Between a slit valve's actuator and the vacuum chamber wall sits the bonnet. It carries the actuator and seals round two rods. Datum: centre of the wall face, y across, z up.

- Wall: eight M6 threads at y ±35 and ±98, z ±19, screwed from the actuator side; 5 mm dowels at y ±85.
- Actuator body, 180 × 50 mm: eight M5 threads at y ±45 and ±75, z ±19, screwed from the wall side; 5 mm dowels at y ±85, standing out 6 mm. Slots at y ±35, 12 mm wide and cut 11.5 mm deep into its top and underside, leave room for the wall's inner M6 screws.
- At y ±60 a moving bellows, 27 mm across, passes through. Its fixed flange, 39.8 mm across and 4 mm thick, is trapped against the body.
- Seals: 30 × 2 mm O-rings, to wall and flange.

The bonnet also holds in the cylinder's cap, which pushes with 1.4 kN at 6 bar. Vacuum is 1e-8 mbar with traces of WF6 and NF3. Room: 270 × 70 mm, 50 mm deep. We need 400 a year.

Two vacuum joints at each rod set the section. I mill the bonnet from 6061-T6, 14 × 210 × 50 mm, working from both faces. It stays bare and is vacuum cleaned, because a porous anodised layer would hold moisture in the vacuum.

Each rod opening is 29 mm, 1 mm clear of the bellows all round. Behind it a recess of 40 × 4 mm takes the flange flush. Both O-ring grooves are 1.5 mm deep, so the 2 mm cord is squeezed 25%. Their 31 mm inner diameter stretches the ring about 3%, and it clings there during assembly. Between the two grooves 7 mm of solid metal remains.

The M5 heads sink 5.5 mm, below the wall face. One 5.03 mm through hole at each dowel position takes the body's dowel from behind and the chamber's from the front, so both parts locate in the same hole. The outer M6 screws sit in corner notches 6 mm deep.

The model, in FreeCAD:

```python
"""Bonnet. x = 0 is the face toward the actuator; the wall face, the brief's datum, lies at x = -14."""

import FreeCAD as App
import Part
from FreeCAD import Vector

CLEAR = {2: 2.4, 3: 3.4, 5: 5.5, 6: 6.6}
BODY_T = 50
EDGE = 1
RELIEF_Y = 35
ROD_Y = 60
DOWEL_D = 5
DOWEL_Y = 85
DOWEL_SLIP = 0.03
BONNET_T, BONNET_W = 14, 210
NOTCH_Y, NOTCH_Z, NOTCH_R, NOTCH_DEPTH = 91, 8, 5.5, 6
MOUNT_Y, ROW_Z, BONNET_SCREW_DY, BONNET_SINK_D, BONNET_SINK = 98, 19, 15, 9.5, 5.5
PASS_D, SEAL_ID, SEAL_GROOVE_W, SEAL_GROOVE_DEPTH = 29, 31, 2.7, 1.5
FLANGE_D = 40
FLANGE_T = 4
SIDES = (-1, 1)
RODS = [(s * ROD_Y, 0) for s in SIDES]
MOUNT_HOLES = [(s * y, t * ROW_Z) for y in (RELIEF_Y, MOUNT_Y) for s in SIDES for t in SIDES]
BONNET_SCREWS = [(y + s * BONNET_SCREW_DY, t * ROW_Z) for y, _ in RODS for s in SIDES for t in SIDES]
DOWELS = [(s * DOWEL_Y, 0) for s in SIDES]


def edges_along_x(box):
    return [e for e in box.Edges if e.BoundBox.XLength > 1]


def cylinders(diameter, x, length, places):
    """Cylinders from x towards +x, one at each (y, z)."""
    return [Part.makeCylinder(diameter / 2, length, Vector(x, y, z), Vector(1, 0, 0)) for y, z in places]


bonnet = Part.makeBox(BONNET_T, BONNET_W, BODY_T, Vector(-BONNET_T, -BONNET_W / 2, -BODY_T / 2))
bonnet = bonnet.makeChamfer(EDGE, edges_along_x(bonnet))

notch_w, notch_h = BONNET_W - 2 * NOTCH_Y, BODY_T - 2 * NOTCH_Z
notch = Part.makeBox(NOTCH_DEPTH, notch_w, notch_h, Vector(-NOTCH_DEPTH, -notch_w / 2, -notch_h / 2))
notch = notch.makeFillet(NOTCH_R, edges_along_x(notch))
bonnet = bonnet.cut([notch.translated(Vector(0, s * BONNET_W / 2, t * BODY_T / 2)) for s in SIDES for t in SIDES])

bonnet = bonnet.cut(cylinders(PASS_D, -BONNET_T, BONNET_T, RODS))
bonnet = bonnet.cut(cylinders(FLANGE_D, -FLANGE_T, FLANGE_T, RODS))
bonnet = bonnet.cut(cylinders(CLEAR[6], -BONNET_T, BONNET_T, MOUNT_HOLES))
# takes the body's dowel from behind and the chamber's from the front
bonnet = bonnet.cut(cylinders(DOWEL_D + DOWEL_SLIP, -BONNET_T, BONNET_T, DOWELS))
bonnet = bonnet.cut(cylinders(CLEAR[5], -BONNET_T, BONNET_T, BONNET_SCREWS))
bonnet = bonnet.cut(cylinders(BONNET_SINK_D, -BONNET_T, BONNET_SINK, BONNET_SCREWS))

for x in (-FLANGE_T - SEAL_GROOVE_DEPTH, -BONNET_T):
    outer = cylinders(SEAL_ID + 2 * SEAL_GROOVE_W, x, SEAL_GROOVE_DEPTH, RODS)
    inner = cylinders(SEAL_ID, x, SEAL_GROOVE_DEPTH, RODS)
    bonnet = bonnet.cut([o.cut(i) for o, i in zip(outer, inner)])

result = bonnet.removeSplitter()
Part.show(result)
```
